Rubber buffers end the travel of a crane on its I-beams. Each buffer needs a seat on the edge of an upright steel plate that is clamped to the side of the beam. Design that seat, one shape for two beam sizes.

Measured from the buffer's axis, which runs along the beam:

- The clamped plate is 9.5 mm thick. Its inner face lies 8.2 mm outward on the large beam and 8.5 mm on the small one.
- The beam's web is 26 mm inward at the nearest.
- The lower flange is 45 mm below, the upper one at least 60 mm above.
- The buffer is held by an M10 screw from behind, with a head 16 mm across.
- Impact: 2.6 kN along the axis.

The hall is dry. We need 320 a year.

A flat tab welded across the plate's edge is enough. It is laser-cut from 6.35 mm S235, 44 × 70 mm, with an 11 mm hole in the middle for the M10 screw, and zinc-plated after welding.

The width follows from the neighbours. Half of it, 22 mm, clears the small beam's web by 4 mm. On the other side it reaches about 4 mm past the clamped plate, which leaves a ledge for the weld. The height of 70 mm gives long seams and stays 10 mm above the lower flange.

The buffer pushes 8.5 mm beside the plate at most: 2,600 N × 8.5 mm = 22 N m. Across 70 × 6.35 mm that is 47 MPa. The screw's head fits beside the plate with only 0.2 mm to spare on the large beam, so the weld must stay out of that corner.

The model, in CadQuery:

```python
"""Stop tab, drawn lying flat: the buffer's axis is the z axis, the tab's height runs along y, and z = 0 is the face that is welded to the clamped plate's edge."""

import cadquery as cq

CLEAR = {3: 3.4, 4: 4.5, 5: 5.5, 6: 6.6, 8: 9, 10: 11, 12: 13.5, 16: 17.5, 20: 21}
T6 = 6.35
STOP_TAB = (44, 70)

t = T6

result = (
    cq.Workplane("XY")
    .box(*STOP_TAB, t, centered=(True, True, False))
    .edges("|Z")
    .fillet(3)
    .faces(">Z")
    .workplane(origin=(0, 0, 0))
    .hole(CLEAR[10])
)
```
